Needed: a support that holds the front end of a telescopic air cylinder above a floor plate, twelve a year. The cylinder's axis runs 46 mm above the floor. Its front face has four M8 threads on a 46.5 mm square, and a 44 mm stage slides out through the middle. When the cylinder is in, a flange on its rod stands 14 mm in front of that face, and the support must fit behind it. That flange is a cross, and its arms pass between the heads of the four M8 screws. The floor plate has two 6.6 mm screw holes, 12 mm each side of the axis. The cylinder pushes back with up to 1,180 N and pulls with 250 N.

The 14 mm gap sets the thickness. I use 12 mm 6061 plate, which leaves 2 mm to the rod's flange. It is milled, because the screws from the floor need threads in its lower edge: two M6, 13 mm deep.

The plate is 62 mm wide and 77 mm high, just more than the bolt square needs. Its 46 mm bore gives the 44 mm stage 1 mm all round, and 5.4 mm of metal stays between bore and bolt holes.

Thrust on the axis bends the foot of the plate with 1,180 N × 46 mm = 54 N·m. If nothing else held the barrel, that would be 37 MPa across the section at the two threads, far below the yield of 6061-T6. The screws are the weaker point. They sit only 6 mm from the plate's edge and would see 4.5 kN each, so the barrel should also be supported further back.

CAD program (build123d, mm):

```python
"""Upright, drawn lying down.

The origin is on the cylinder's axis, in the face that meets the cylinder; y points up and z forward.
The floor is at y = -46, and FRONT points down at it.
"""

from build123d import *

UP = (0, 0, 1)
FRONT = (0, -1, 0)
HIGH = (Align.CENTER, Align.CENTER, Align.MAX)
PITCH = {3: 0.5, 4: 0.7, 5: 0.8, 6: 1, 8: 1.25, 10: 1.5}
CLEAR = {3: 3.4, 4: 4.5, 5: 5.5, 6: 6.6, 8: 9, 10: 11, 14: 14.5, 25: 25.5, 32: 32.5}
CELL = 40
BEAM_H = 2 * CELL
UPRIGHT_T, UPRIGHT_W, UPRIGHT_H, UPRIGHT_BORE, UPRIGHT_SCREW, UPRIGHT_THREAD = 12, 62, 77, 46, 12, 13
SPREAD_Z = -34
BARREL_BOLTS = 46.5
BARREL_HOLES = [(a * BARREL_BOLTS / 2, b * BARREL_BOLTS / 2) for a in (-1, 1) for b in (-1, 1)]


def at(point, way=UP, along=None):
    """A place at point whose z axis points that way, and whose x axis points along."""
    return Plane(point, x_dir=along, z_dir=way).location


def outline(corners):
    """A flat shape through corners (x, y) or (x, y, radius)."""
    with BuildSketch() as sketch:
        with BuildLine():
            Polyline([c[:2] for c in corners], close=True)
        make_face()
        for x, y, radius in (c for c in corners if len(c) > 2):
            fillet(sketch.vertices().sort_by_distance((x, y, 0))[0], radius)
    return sketch.sketch


def prism(corners, start, end, plane=Plane.XY, mode=Mode.ADD):
    """Extrudes an outline between two heights over a plane."""
    extrude(plane.offset(start) * outline(corners), amount=end - start, dir=plane.z_dir, mode=mode)


def bore(d, depth, lead_in=0):
    """A flat-bottomed hole down from each current location."""
    Cylinder(d / 2, depth, align=HIGH, mode=Mode.SUBTRACT)
    if lead_in:
        Cone(d / 2, d / 2 + lead_in, lead_in, align=HIGH, mode=Mode.SUBTRACT)


def tapped(d, depth):
    """A blind thread, drilled three pitches deeper."""
    bore(d, depth)
    bore(d - PITCH[d], depth + 3 * PITCH[d])


UPRIGHT_LOW = -BEAM_H - SPREAD_Z
UPRIGHT_OUTLINE = [(UPRIGHT_W / 2, UPRIGHT_LOW), (UPRIGHT_W / 2, UPRIGHT_LOW + UPRIGHT_H, 2), (-UPRIGHT_W / 2, UPRIGHT_LOW + UPRIGHT_H, 2), (-UPRIGHT_W / 2, UPRIGHT_LOW)]

with BuildPart() as upright:
    prism(UPRIGHT_OUTLINE, 0, UPRIGHT_T)
    Hole(UPRIGHT_BORE / 2)
    with Locations(*BARREL_HOLES):
        Hole(CLEAR[8] / 2)
    with Locations(*[at((x, UPRIGHT_LOW, UPRIGHT_T / 2), FRONT) for x in (-UPRIGHT_SCREW, UPRIGHT_SCREW)]):
        tapped(6, UPRIGHT_THREAD)

result = upright.part
```
